Please design the jar that collects spent photoresist, acetone and isopropanol under the drain of a bench machine. It has to take a shift's waste, 200 ml, and is unscrewed and emptied by hand.

It hangs from a separator with an external M68 × 2 thread, 13 mm long including a 3 mm undercut next to the flat face above it. That face is the datum. A drain pipe, 24 mm outside, reaches 30 mm below it in the middle, and the liquid must stay below the pipe's end. Air flows up round the pipe at only a slight draught, so there is no pressure to hold.

The bench is 163 mm below the datum, and the jar must drop clear of the pipe before it can be drawn out. To the side there is 54 mm from the axis, and behind, the machine's flat wall stands 42 mm from it; the jar is drawn out away from that wall. We need 200 a year.

To come off, the jar must drop 30 mm past the pipe with the bench 163 mm below, so it has to be shorter than 133. I make it 110, which leaves 23 mm for fingers.

Only the space under the pipe counts. With a 66 mm bore and a 4 mm floor there are 76 mm of depth there: 3,421 mm² × 76 = 260 ml.

Polypropylene stands resist and both solvents. At this number I turn the jar from solid bar: first the outside while it is stiff, then the inside while it is held by its body. The wall is 3 mm. Round the mouth a collar of 76 mm, 20 high, backs the M68 thread and gives the hand an edge to hold. Its radius of 38 mm leaves 4 mm to the wall behind. The thread is 13 deep and ends in a 3 mm relief, so the jar screws right up to the separator's face.

The model, in build123d:

```python
"""Waste jar."""

from build123d import *

RELIEF = 3
WASTE_THREAD = (68, 2, 13)
WASTE_D = 72
WASTE_COLLAR = (76, 20)
WASTE_H = 110
WASTE_FLOOR = 4
UP = (Align.CENTER, Align.CENTER, Align.MIN)
CUT = Mode.SUBTRACT


def barrel(d, z0, z1, mode=Mode.ADD, at=(0, 0)):
    """Adds or cuts a cylinder between two heights."""
    with Locations((*at, min(z0, z1))):
        Cylinder(d / 2, abs(z1 - z0), align=UP, mode=mode)


d, pitch, long = WASTE_THREAD
with BuildPart() as jar:
    barrel(WASTE_D, -WASTE_H, 0)
    barrel(WASTE_COLLAR[0], -WASTE_COLLAR[1], 0)
    barrel(d - pitch, WASTE_FLOOR - WASTE_H, 0, CUT)
    barrel(d, -long, 0, CUT)
    barrel(d + 0.5, -long - RELIEF, -long, CUT)

result = jar.part
```
